A 14 mm ball carries the strut of a wearable support, and this ring must keep it from being pulled upward out of its housing. Measured from the ball's centre, the ring has a 20 mm bore to sit in, from the centre's level to 7.5 mm above, and two 3 mm screws cross that bore horizontally, 4 mm up and 9 mm to either side of the axis. The ball's 7 mm neck tilts about 24 degrees every way, and the 10 mm collar at the neck's far end has to pass through the ring at assembly. When a deep stoop forces the joint against its stop, the ball pulls with about 120 N; the work is outdoors, and 400 are needed a year.

The wall between ball and screws is thin, so the ring is metal: brass C360, which turns cleanly and resists rain.

Its spherical seat, 14.1 mm across, rises to a lip 57 degrees from the axis. The neck itself takes up 30 degrees, so 27 are left for tilt. The opening there is 11.8 mm: the 10 mm collar passes and the ball doesn't. Above the lip the mouth opens at 25 degrees, to follow the tilted neck.

On the 44 mm² of projected seat, 120 N gives 2.7 MPa. A hard push sideways can pull several times as much, and is to be tested. A 3.1 mm groove runs all round for the two screws, so the ring can be dropped in at any angle. At its thinnest, 1.2 mm of brass remains between groove and mouth.

The part in build123d (millimetres):

```python
"""Ball cap. Keeps the ball in. Two screws of the bracket lie in its groove, one on each side."""

from math import asin, cos, degrees, radians, sin, tan
from build123d import *

BELT_Z = 56
BRACKET_SCREWS = ((9, 66), (20, BELT_Z))  # inward from the strut, height
BALL_Z, BALL_D, BALL_NECK, BALL_PLAY, BALL_TILT = 62, 14, 7, 0.1, 25
SOCKET_D = 20
CAP_HEIGHT = 7.5
CAP_GROOVE = 3.1


def turned(*corners):
    """The half section of a turned piece, from (radius, z) corners."""
    with BuildSketch(Plane.XZ) as half:
        Polygon(*corners, align=None)
    return half.sketch


SEAT_R, SOCKET_R = (BALL_D + BALL_PLAY) / 2, SOCKET_D / 2 - 0.03
CAP_GROOVE_Z = BRACKET_SCREWS[0][1] - BALL_Z
CAP_MOUTH = degrees(asin(BALL_NECK / BALL_D)) + BALL_TILT + 2

lip = SEAT_R * sin(radians(CAP_MOUTH)), SEAT_R * cos(radians(CAP_MOUTH))
mouth = lip[0] + (CAP_HEIGHT - lip[1]) * tan(radians(BALL_TILT))
with BuildPart() as cap:
    revolve(turned((lip[0], 0), (SOCKET_R - 0.5, 0), (SOCKET_R, 0.5), (SOCKET_R, CAP_HEIGHT), (mouth, CAP_HEIGHT), lip))
    Sphere(SEAT_R, mode=Mode.SUBTRACT)
    with BuildSketch(Plane.XZ):
        with Locations((BRACKET_SCREWS[0][0], CAP_GROOVE_Z)):
            Circle(CAP_GROOVE / 2)
            Rectangle(SOCKET_R, CAP_GROOVE, align=(Align.MIN, Align.CENTER))
    revolve(mode=Mode.SUBTRACT)

result = cap.part
```
